- This part ties the output of a robot's shoulder reducer to the right cheek of the fork that carries the arm.
- Measure from the cheek's outer seat, inward, on the joint's axis.
- Cheek: cast aluminium, 12 mm thick, bore 100 H7, twelve M6 threads on a 114 mm circle.
- Reducer: output face 16 mm in, with a centring recess 70 mm across and 3 deep, and twelve M6 threads on an 88 mm circle. The first threads of both circles lie on one radius.
- A grease plug with a 17 mm collar in the middle of the output must stay within reach of a key.
- Outside the seat there is a round space 128 mm across and 40 deep, under a cover.
- Torque: 294 N m rated, 610 N m peak, both ways.
- 300 a year.

All the torque crosses two clamped joints, so the screws decide this piece. Twelve M6 at 15 kN each on the 88 mm circle hold 12 × 15 000 × 0.12 × 0.044 = 950 N m by friction, over the 610 peak. Each head presses on about 35 mm², or 430 MPa, which would sink into aluminium. Hence 42CrMo4, turned from tube and blackened.

The body is a plug through the cheek, 0.03 mm under its 100 mm bore and 16 long, ending in a 2.5 mm spigot for the reducer's recess. Both pilots are turned in one chucking, so the reducer runs true to the cheek.

Outside, a flange 126 across and 10 thick takes the cheek's twelve screws. Its face is recessed 4 mm inside a 100 mm circle to seat the inner ring of heads. The bore is 60 mm, which leaves the grease plug open to a key.

The model, in FreeCAD:

```python
"""Output hub. z = 0 is the cheek's outer seat and z looks outward, so what the brief measures inward is negative here. J2 is the shoulder joint."""

import math
import FreeCAD as App
import Part
from FreeCAD import Vector


def circle_of(pcd, count, start=0, centre=(0, 0)):
    turns = [math.radians(start + 360 * k / count) for k in range(count)]
    return [(centre[0] + pcd / 2 * math.cos(t), centre[1] + pcd / 2 * math.sin(t)) for t in turns]


LEAD = 0.5  # lead-in chamfer of seats
SLIP = 0.03  # clearance of a pilot, taken off the shaft
CLEAR = {3: 3.4, 4: 4.5, 5: 5.5, 6: 6.6}
J2_OUTPUT_BOLTS = (88, 12, 6)  # circle, count, thread
J2_RECESS = 70  # pilot in the output face
FORK_WALL = 12
FORK_BORE = 100
FORK_PLAY = 4  # between the cheek's inner face, which stays as cast within 2.5, and the reducer's output
FORK_FLANGE = 126
FORK_FLANGE_T = 10
FORK_PCD = 114


def drilled(level, depth, spots, d):
    return [Part.makeCylinder(d / 2, depth + 1.5, Vector(x, y, level - depth)) for x, y in spots]


def broken(r, z, dr, dz, by=LEAD):
    """A chamfered corner, entered along z and left along r; swap the pair for the other way round."""
    return [(r, z + dz * by), (r + dr * by, z)]


def pilot_r(seat_d):
    """Radius of what slides into a seat."""
    return (seat_d - SLIP) / 2


def turned(corners, cuts):
    points = [Vector(r, 0, z) for r, z in corners]
    face = Part.Face(Part.makePolygon(points + points[:1]))
    piece = face.revolve(Vector(0, 0, 0), Vector(0, 0, 1), 360)
    return piece.cut(cuts)


OUTPUT_HUB_FLOOR = FORK_FLANGE_T - 4  # under the heads of the output screws


def output_hub_shape():
    nose, top = -FORK_WALL - FORK_PLAY, FORK_FLANGE_T
    pilot, spigot, bore, flange = pilot_r(FORK_BORE), pilot_r(J2_RECESS), J2_RECESS / 2 - 5, FORK_FLANGE / 2
    corners = [
        (bore, nose - 2.5),
        *broken(spigot, nose - 2.5, -1, 1)[::-1],
        (spigot, nose),
        *broken(pilot, nose, -1, 1, 1)[::-1],
        (pilot, 0),
        (flange, 0),
        *broken(flange, top, -1, -1),
        (50, top),
        (50, OUTPUT_HUB_FLOOR),
        (bore, OUTPUT_HUB_FLOOR),
    ]
    cheek_screws = drilled(top, top + 0.5, circle_of(FORK_PCD, 12), CLEAR[6])
    output_screws = drilled(OUTPUT_HUB_FLOOR, OUTPUT_HUB_FLOOR - nose + 0.5, circle_of(*J2_OUTPUT_BOLTS[:2]), CLEAR[6])
    return corners, cheek_screws + output_screws


result = turned(*output_hub_shape())
Part.show(result)
```
